- The part ties together the tops of two sheet-metal legs inside a robot and carries its camera mast.
- Datum: the mast's axis, with x forward and y to the side.
- Legs: each has a level top 110 wide in x, flat from y = 155 to 184, where its bend begins. M6 screws go down into it at x = ±38, y = ±170.
- Mast: four round posts of 20 mm stand on top, on a 96 mm circle at 45 degrees to the axes. An M8 screw holds each from below.
- Two leads, 7 and 4 mm thick, rise close to the axis.
- Load: 15 kg of cameras and drives. Taken at 3 g over bumps, this is 440 N. The cameras are aimed to a fraction of a degree, so stiffness counts.
- Yearly need: 150.

A flat plate does this without bends or welds: 6061-T6, 8 mm thick, with every hole cut by the laser.

Between the posts the bending moment is 220 x 136 = 29,900 N mm. The weakest section is across the middle, where a 40 mm hole for the leads leaves 70 mm of width, and the stress there is 40 MPa. Strength would allow a thinner plate. I keep 8 mm for stiffness, since half the thickness would bend eight times as far and the cameras would show it.

The plate is 110 wide, like the leg tops, and 366 long. Each end stops at 183, just before the leg's bend, so it lies on flat metal only. The post holes are 9 mm and the leg holes 7 mm. Two windows of 50 x 80, between posts and legs, take out about 165 g and leave a 30 mm strip on each side.

The model, in CadQuery:

```python
"""Bridge."""

import math
import cadquery as cq

SIDES = (-1, 1)
CLEAR = {2.5: 2.9, 3: 3.4, 4: 4.5, 5: 5.5, 6: 6.6, 8: 9, 10: 11}


def polar(radius, degrees):
    return radius * math.cos(math.radians(degrees)), radius * math.sin(math.radians(degrees))


def circle_of(count, diameter, first=0):
    """Places on a bolt circle."""
    return [polar(diameter / 2, first + 360 * k / count) for k in range(count)]


def grid(width, height, at=(0, 0)):
    """The four corners of a rectangular hole pattern."""
    return [(at[0] + a * width / 2, at[1] + b * height / 2) for a in SIDES for b in SIDES]


SHELL_WALL = 5
SHELL_HALF = 201
SHELL_PLAY = 3
FRAME_HALF = SHELL_HALF - SHELL_WALL - SHELL_PLAY
PLATE_T = 8
TUBE = 30
RAIL_OUT = FRAME_HALF - PLATE_T
RAIL_Y = RAIL_OUT - TUBE / 2
LEG_HEAD_W = 110
BRIDGE_BOLT = 76
POST_CIRCLE = 96

windows = (
    cq.Workplane("XY")
    .pushPoints([(0, s * 105) for s in SIDES])
    .rect(50, 80)
    .extrude(PLATE_T)
    .edges("|Z")
    .fillet(15)
)

plate = (
    cq.Workplane("XY")
    .box(LEG_HEAD_W, 2 * RAIL_OUT - 4, PLATE_T, centered=(True, True, False))
    .edges("|Z")
    .fillet(6)
    .faces(">Z")
    .workplane()
    .hole(2 * 20)
    .pushPoints(circle_of(4, POST_CIRCLE, 45))
    .hole(CLEAR[8])
    .pushPoints(grid(BRIDGE_BOLT, 2 * RAIL_Y))
    .hole(2 * 3.5)
    .cut(windows)
)

result = plate
```
